Design the ball for a small quarter-turn water valve. All sizes are from the ball's centre.

It turns in a chamber of 22.4 mm diameter, between two rubber seats on the pipe's axis. Each seat has a 13.6 mm bore, touches the ball between 6.8 and 7.8 mm from that axis, and presses with about 50 N.

A stem at right angles to the pipe drives it. The stem ends in a tang 6 mm wide and 12.6 mm long, whose tip is 8.1 mm from the centre. With the valve open, the tang lies along the pipe. The stem is fitted first, so the ball must slide on to it along the pipe's axis.

Turning takes about 0.5 N m after weeks in water, and 1.1 N m at worst. Flow is 400 L/h of fresh water, at almost no pressure. The valve must seal when shut. Quantity: 60,000 a year.

A moulded PVC-U ball needs no machining if its parting line and gate stay off the faces that seal. The parting therefore runs through bore and slot, clear of the rings that the seats touch when the valve is shut. The gate lies on a flat sunk 0.8 mm, opposite the slot, where its stub touches nothing.

The ball is 22 mm across, 0.2 mm clear of the chamber all round. Its 13.6 mm bore matches the seats, and its edges are rounded by 0.3 mm so that they don't cut the rubber.

The slot is 6.2 mm wide and open at both ends, so the ball slides on to the tang. Its floor is 8 mm from the centre: just outside the seats' contact band, and 1.2 mm from the bore. That thin shallow slot is the weak point. I expect it to begin yielding near 1.5 N m, which is to be tested.

The part in CadQuery (millimetres):

```python
"""Valve ball. Drawn open; it runs in silicone grease, and its bore's edges are rounded to spare the seats."""

import cadquery as cq

BALL_D = 22
WAY_D = 13.6
GATE_SINK = 0.8  # the ball's gate lies on a flat, so that its vestige touches nothing
KEY_PLAY = 0.2
TANG = 6
TANG_FROM = 8.1


def ball_slot():
    """Takes the stem's tang. It runs along the bore, so that the ball drops on to it."""
    return (
        cq.Workplane("XZ")
        .workplane(offset=TANG_FROM - KEY_PLAY / 2)
        .rect(TANG + KEY_PLAY, BALL_D)
        .extrude(2 * BALL_D)
    )


ball = (
    cq.Workplane("XY")
    .sphere(BALL_D / 2)
    .workplane(offset=BALL_D / 2)
    .hole(WAY_D)
    .edges(">Z or <Z")
    .fillet(0.3)
    .cut(ball_slot())
)

# the gate's flat, opposite the slot
gate = (
    cq.Workplane("XZ")
    .workplane(offset=GATE_SINK - BALL_D / 2)
    .rect(BALL_D, BALL_D)
    .extrude(-BALL_D)
)

result = ball.cut(gate)
```
